- Job: to carry twelve coils round the plain end of a motor's stator core and keep them off the steel.
- Datum: the core's end face and axis, one tooth on +x, z away from the core.
- Core: twelve teeth 5.5 mm wide, free from 22.2 to 32.6 mm from the axis. Three holes of 2.5 mm at radius 34.2 mm, at 30°, 150° and 270°.
- Slot liners, 0.25 mm thick, stand 2.6 mm out along the teeth. Their ends must be shut in.
- Coils: 0.84 mm wire in four layers, wound by needle under tension, reaching z = 6.9.
- Room: 74.4 mm across up to z = 4, then 69 mm across up to z = 9.5. In the middle stands a bearing boss, from z = 3 on: 40.5 mm across at its end, 41 mm at z = 7.
- 220 V, a hot winding, flame-retardant. 20,000 a year.

Glass-filled PA6 of V0 grade stands the wire's pull and the heat, and one moulding can serve all twelve teeth.

A ring 72.2 mm across and 2.7 mm high joins twelve caps. Each cap's stem is as wide as the tooth. Its head is 0.25 mm wider on each side and covers the liners' ends, so they sit in a rebate. The head is rounded by 0.8 mm, which spares the enamel as the wire turns over it.

Walls hold the coil in: 7 mm high next to the bearing boss, and 7.5 mm high and 11 mm wide outside, both above the coil's 6.9 mm. The caps are cored out from below, so that they do not sink. Three pegs, 2.3 mm across and 2.5 mm long, place the frame on the core while it is wound.

The model, in build123d:

```python
"""Front insulator."""

import math
from build123d import *

TEETH = 12
TOOTH_W = 5.5
TIP_BACK = 22.2
SLOT_BOTTOM = 32.6
PEG_R = 34.2
PEG_D = 2.3
PEG_L = 2.5
PEGS = 3
LINER_T = 0.25
LINER_PROUD = 2.6
INSULATOR_D, REBATE, INSULATOR_EDGE_R, TOOTH_GROOVE = 72.2, LINER_PROUD + 0.1, 0.8, (2.7, 2)
INNER_WALL, COIL_STOP = (1.1, 8, 7), (1.85, 5.6, 7)  # thick, wide, high
OUTER_WALL_T = 1.3
OUTER_WALL_H = 7.5
FRONT_WALL_W = 11
MOULD_DRAFT = 1


def polar(r, angle):
    return r * math.cos(math.radians(angle)), r * math.sin(math.radians(angle))


HALF_PITCH = 180 / TEETH
PEG_PLACES = [polar(PEG_R, 360 / TEETH + 360 / PEGS * k) for k in range(PEGS)]
wall_w = FRONT_WALL_W

inner = TIP_BACK - INNER_WALL[0]
with BuildPart() as frame:
    with BuildSketch():
        Circle(INSULATOR_D / 2)
        RegularPolygon(SLOT_BOTTOM, TEETH, major_radius=False, rotation=HALF_PITCH, mode=Mode.SUBTRACT)
    extrude(amount=REBATE)
    with BuildPart(mode=Mode.PRIVATE) as tooth:
        with BuildSketch(Plane.YZ.offset(TIP_BACK)):
            with Locations((0, REBATE)):
                SlotOverall(TOOTH_W + 2 * LINER_T, 2 * INSULATOR_EDGE_R)
            split(bisect_by=Plane.ZX.offset(REBATE))
            Rectangle(TOOTH_W, REBATE, align=(Align.CENTER, Align.MIN))
        extrude(amount=SLOT_BOTTOM - TIP_BACK)
        with Locations((inner, 0)):
            Box(*INNER_WALL[:2], REBATE, align=(Align.MIN, Align.CENTER, Align.MIN))
        for (thick, wide, high), at in ((INNER_WALL, inner), (COIL_STOP, inner), ((OUTER_WALL_T, wall_w, OUTER_WALL_H), SLOT_BOTTOM)):
            with BuildSketch(Plane.XY.offset(REBATE)):
                with Locations((at, 0)):
                    Rectangle(thick, wide, align=(Align.MIN, Align.CENTER))
            extrude(amount=high - REBATE, taper=MOULD_DRAFT)
        # cored out from below
        with BuildSketch():
            with Locations(((TIP_BACK + SLOT_BOTTOM) / 2, 0)):
                SlotOverall(SLOT_BOTTOM - TIP_BACK - 1, TOOTH_GROOVE[0])
        extrude(amount=TOOTH_GROOVE[1], taper=2 * MOULD_DRAFT, mode=Mode.SUBTRACT)
    with PolarLocations(0, TEETH):
        add(tooth.part)
    with Locations(*PEG_PLACES):
        Cone(PEG_D / 2 - 0.1, PEG_D / 2, PEG_L, align=(Align.CENTER, Align.CENTER, Align.MAX))

result = frame.part
```
